Please design the link between a robot's small camera and the bearings it levels itself in. Measure backward from the camera's rear face.

The camera is 34 mm across and has three M2 threads, 6.5 mm deep, on a 14.5 mm radius: one at the top and one 35° either side of the bottom. Two ball bearings, 8 mm bore, with inner rings 10.6 mm across, lie from 5 to 15 mm. The rotor of a slip ring, 4.9 mm across, comes in from behind as far as 12 mm and must turn with the camera, and its two leads run on to the camera.

A brass counterweight 13 mm thick hangs behind your part on the two lower threads, on M2 × 20 screws. Camera and weight together are about 60 g. The whole turns freely between posts that leave 42 mm across. Dry; five a year.

Camera, bearings and slip ring share one axis, so this is a lathe part: a flange with a hollow spindle, in 6061.

The flange is 3 mm thick. With the 13 mm weight behind it, an M2 × 20 screw still has 4 mm in the camera, two diameters of thread. It is 38 mm across, which covers the camera's back and clears the posts by 2 mm. Its three holes match the camera, so the lower two screws hold camera and weight together.

A shoulder 10 mm across and 2 mm long spaces the flange off the bearings. It is smaller than the inner ring, so it cannot rub on the fixed outer one. The spindle is 7.98 mm across, a sliding fit for retaining compound, and ends 1 mm past the second bearing. A 5 mm bore right through takes the slip ring's rotor, which is glued in, and the leads. Spindle and flange are turned in one chucking.

CAD program (FreeCAD, mm):

```python
"""Camera cradle. z points forward, from the flange's back; the camera's rear face lies at z = 3."""

import math
import FreeCAD as App
import Part
from FreeCAD import Vector

RING_PLAY = 0.02
POST_L = 25
LIP_X = 70.5
CRADLE_X, CRADLE_T, CRADLE_R, SPINDLE_L, CAMERA_SCREW_R = 62, 3, 19, 13, 14.5
MOUNT_T = 2.5
MOUNT_L = 17
LEVEL = dict(bore=8, ring=10.6, outside=16, width=5)  # 688
SLIP_STUB_R = 2.5
CLEAR = {2: 2.4, 2.5: 2.9, 4: 4.5}


def polar(r, angle):
    return r * math.cos(math.radians(angle)), r * math.sin(math.radians(angle))


def bolt_places(r, angles):
    return [polar(r, a) for a in angles]


CAMERA_SCREWS = bolt_places(CAMERA_SCREW_R, (90, 235, 305))
MOUNT_X = LIP_X - POST_L - MOUNT_T

r, shoulder = (LEVEL["bore"] - RING_PLAY) / 2, MOUNT_X + MOUNT_L - CRADLE_X
flange = Part.makeCylinder(CRADLE_R, CRADLE_T)
collar = Part.makeCylinder(r + 1, -shoulder, Vector(0, 0, shoulder))
spindle = Part.makeCylinder(r, shoulder + SPINDLE_L - 0.3, Vector(0, 0, 0.3 - SPINDLE_L))
tip = Part.makeCone(r - 0.3, r, 0.3, Vector(0, 0, -SPINDLE_L))
cradle = flange.multiFuse([collar, spindle, tip]).removeSplitter()

cradle = cradle.cut(Part.makeCylinder(SLIP_STUB_R, SPINDLE_L + CRADLE_T + 2, Vector(0, 0, -SPINDLE_L - 1)))
for x, y in CAMERA_SCREWS:
    cradle = cradle.cut(Part.makeCylinder(CLEAR[2] / 2, CRADLE_T + 2, Vector(x, y, -1)))

result = cradle
Part.show(result)
```
